RF must go off as soon as somebody removes the connector panel of a sputtering head. A plunger switch behind the panel sees to that, and it needs something to sit on.

Distances are from the axis of the head's round housing, heights from the switch's seat. The housing is painted 2 mm steel sheet, 724 mm across, with a cable window whose upper edge is at -4 mm. The panel's back is at 440 mm. The switch's body is 36 mm wide and reaches from 398 to 428 mm; its plunger bridges the rest. Two M4 screws hold it from above, 410 mm from the axis and 22 mm apart.

The panel comes away with the box around it, so the seat must stay on the housing. Someone reaching in for cables may lean on it with 50 N. 25 a year, indoors.

If the seat moved, the switch could miss the panel, so I weld it to the housing's skin, just above the cable window. A flat tongue of DC01 does it: cut by laser, welded to the same kind of steel and painted with it.

Its root follows the housing's 724 mm round, so the weld has an even joint. It is 44 mm wide, 4 mm more than the switch on each side, and ends at 430 mm. That carries the switch's whole body and leaves 10 mm to the panel, which only the plunger touches.

The sheet is 3 mm thick. A 50 N push at the tip, 68 mm out, gives 3,400 N mm / 66 mm³ = 52 MPa, well below yield. The housing's skin is the weaker spot: it is 2 mm thick, ends at the window just below, and takes the same moment at the weld. That gives 3,400 N mm / 29.3 mm³ = 116 MPa, still under the 140 MPa at which the softest DC01 yields. The tongue also holds four turns of M4, so the two screws go straight into tapped holes, and nobody has to hold a nut underneath among the cables.

The model, in FreeCAD:

```python
"""Switch shelf. Reaches from the housing toward the connector panel, at -y, and ends 10 mm short of it."""

import FreeCAD as App
import Part
from FreeCAD import Vector

CHAMBER_D = 724
CHAMBER_R = CHAMBER_D / 2
PANEL_SWITCH_SCREWS = [(-30, -11), (-30, 11)]
COWL_FRONT = -440
SHELF_Z, SHELF_T = 486, 3
COVER_SWITCH = App.Placement(Vector(0, 0, 0), App.Rotation(Vector(0, 0, 1), -90)) * App.Placement(
    Vector(-COWL_FRONT, 0, SHELF_Z), App.Rotation()
)  # the switch's origin, at the panel's back; SHELF_Z is taken off again below


def bore(d, base):
    return Part.makeCylinder(d / 2, SHELF_T, base)


front = COWL_FRONT + 10
shelf = Part.makeBox(44, 20 - CHAMBER_R - front, SHELF_T, Vector(-22, front, -SHELF_T))
front_corners = [
    e for e in shelf.Edges
    if abs(e.CenterOfMass.z + SHELF_T / 2) < 1e-6 and e.CenterOfMass.y < -CHAMBER_R
]
shelf = shelf.makeFillet(3, front_corners)

shelf = shelf.cut(bore(CHAMBER_D, Vector(0, 0, -SHELF_T)))
for u, v in PANEL_SWITCH_SCREWS:
    spot = COVER_SWITCH.multVec(Vector(u, v, -SHELF_T)) - Vector(0, 0, SHELF_Z)
    shelf = shelf.cut(bore(4, spot))

result = shelf
Part.show(result)
```
